In a friction pivot that is turned by hand, this washer lies between a plastic arm and the nut's spring washer, and must stop the arm's drag from reaching the nut. The arm has an 11 mm hole and a recess 16.5 mm across and 1 mm deep; measured outward from the recess floor, the pivot stud's hexagon, 7.0 across flats, ends at 1.0 mm and its 1/4-20 thread follows, while the spring washer is 12 mm across. The nut pulls with about 240 N and the arm drags with up to 0.3 N m. 30,000 a year.

If the washer turns with the stud, the nut sees no relative motion and cannot be wound off. A hexagonal hole does that. At 7.15 mm across flats it slides over the stud's hexagon with 0.15 mm of play, and its corners have a 0.3 mm radius.

Thickness is 1.5 mm. The hexagon reaches 1 mm into it and stops 0.5 mm short of the outer face, so the spring washer always presses on this part and never on the end of the hexagon.

The outside is 16 mm, which fits the recess and covers the arm's 11 mm hole with a ring 2.5 mm wide. Under 240 N that ring presses on the plastic with 2.3 MPa. Flat mild steel suits a single press stroke that cuts hole and outline together; tumbling takes off the burr and zinc protects it.

CAD program (OpenSCAD, mm):

```openscad
// Keyed washer.

$fn = 96;

KEY_D = 16.0;
KEY_T = 1.5;
KEY_PLAY = 0.15;
ROLL_AF = 7.0;
CORNER_R = 0.3;
eps = 0.01;

module key_hole() {
    offset(r = CORNER_R)
        offset(delta = -CORNER_R)
            circle(r = (ROLL_AF + KEY_PLAY) / 2 / cos(30), $fn = 6);
}

// It turns with the stud, so the arm's friction cannot undo the nut
difference() {
    cylinder(d = KEY_D, h = KEY_T);
    translate([0, 0, -eps])
        linear_extrude(KEY_T + 2 * eps)
            key_hole();
}
```
